A vehicle's left headlamp sits in a block-like bezel that is partly sunk in the swept bow sheet and partly stands out of it. The tray encloses the bezel's inner end and underside; a folded hood covers the top and outer end. From the bezel's lower inner front corner, it is 388 mm wide, 104 mm high and 38 mm deep. Its underside is level for 172 mm, then rises to 49 mm at the outer end.

The bow sheet lies 59 mm ahead of the bezel's face at the lower inner corner and 22 mm ahead at the upper one. It is about level with the face where the underside starts to rise, and 96 mm behind it at the lower outer corner. Waves strike it. Yearly number: 25.

Three faces of the bezel need a wall, and one strip with two folds gives all three without a seam in the lowest part, where water would collect. It is 3 mm 5052 aluminium, laser-cut, with an inner bend radius of 3 so that the bezel can sit close.

The front edge follows what lies outside it. Along the sunk part it is cut flush with the bow sheet, and from where the underside rises it is level with the bezel's face. The rear edge lies 41 mm behind that face, 3 mm past the bezel. Toward the outer end, where the bow sheet falls away, it runs back to stay 12 mm behind the sheet, so the tray passes through the opening and can be welded to its rim. Both ends stop just inside the hood's walls.

CAD program (CadQuery, mm):

```python
"""Left lamp tray, drawn where it stands in the vehicle: x points to the left, y aft and z up. The bezel's lower inner front corner is at (503.1, -1041, 1088.1)."""

from math import atan2, cos, degrees, hypot, radians, sin, tan
import cadquery as cq

SKIN = 3
SEAM = 0.1  # root gap where a square-cut edge meets a slanted sheet
NOSE = 1192
BELT = 854
RAKE, CREASE_X, SWEEP = 20, 485, 19.5
POD_IN, POD_KNEE, POD_OUT, POD_LOW, POD_TIP, POD_TOP = 500, 676, 894, 1085, 1135, 1195
POD_FRONT, POD_BACK, POD_R = -1041, -1000, 3


def face_y(x, z):
    """The outside of the bow face."""
    return -(NOSE - (z - BELT) * tan(radians(RAKE)) - max(abs(x) - CREASE_X, 0) * tan(radians(SWEEP)))


def bend(x, z, start, angle, front):
    """A bend about the axis (x, z), from the angle `start` on, between y = front and the back of the pod."""

    def at(r, a):
        return (x + r * cos(radians(a)), z + r * sin(radians(a)))

    middle, end = start + angle / 2, start + angle
    return (
        cq.Workplane("XZ", origin=(0, POD_BACK, 0))
        .moveTo(*at(POD_R + SKIN, start))
        .threePointArc(at(POD_R + SKIN, middle), at(POD_R + SKIN, end))
        .lineTo(*at(POD_R, end))
        .threePointArc(at(POD_R, middle), at(POD_R, start))
        .close()
        .extrude(POD_BACK - front)
    )


short = SKIN + SEAM
tip = (POD_OUT - short, POD_TIP - short * (POD_TIP - POD_LOW) / (POD_OUT - POD_KNEE))

radius = POD_R + SKIN  # outside of the bends
slope = atan2(POD_TIP - POD_LOW, POD_OUT - POD_KNEE)
setback = radius * tan(slope / 2)
bend_x, bend_z = POD_IN + radius, POD_LOW + radius
knee_x = POD_KNEE - setback

# Upright inner wall, flush with the cheek
top = POD_TOP - SKIN
wall = (
    cq.Workplane("YZ", origin=(POD_IN, 0, 0))
    .polyline([
        (face_y(POD_IN, top), top),
        (face_y(POD_IN, bend_z), bend_z),
        (POD_BACK, bend_z),
        (POD_BACK, top),
    ])
    .close()
    .extrude(SKIN)
)

# Level floor, from the inner wall to the knee
corner_y = face_y(POD_IN, POD_LOW)
front_slope = (POD_FRONT - corner_y) / (POD_KNEE - POD_IN)
floor = (
    cq.Workplane("XY", origin=(0, 0, POD_LOW))
    .polyline([
        (bend_x, corner_y + front_slope * (bend_x - POD_IN)),
        (knee_x, corner_y + front_slope * (knee_x - POD_IN)),
        (knee_x, POD_BACK),
        (bend_x, POD_BACK),
    ])
    .close()
    .extrude(SKIN)
)

# Rising floor, from the knee to the tip; its back follows the cheek where that lies further aft
length = hypot(tip[0] - POD_KNEE, tip[1] - POD_LOW)
knee_y, tip_y = face_y(POD_KNEE, POD_LOW), face_y(*tip)
f = (POD_BACK - 12 - knee_y) / (tip_y - knee_y)
ramp = (
    cq.Workplane(cq.Plane(
        origin=(POD_KNEE, 0, POD_LOW),
        xDir=(cos(slope), 0, sin(slope)),
        normal=(-sin(slope), 0, cos(slope)),
    ))
    .polyline([
        (setback, POD_FRONT),
        (length, POD_FRONT),
        (length, tip_y + 12),
        (f * length, POD_BACK),
        (setback, POD_BACK),
    ])
    .close()
    .extrude(SKIN)
)

result = (
    wall
    .union(bend(bend_x, bend_z, 180, 90, face_y(POD_IN, bend_z)))
    .union(floor)
    .union(bend(knee_x, bend_z, 270, degrees(slope), POD_FRONT))
    .union(ramp)
)
```
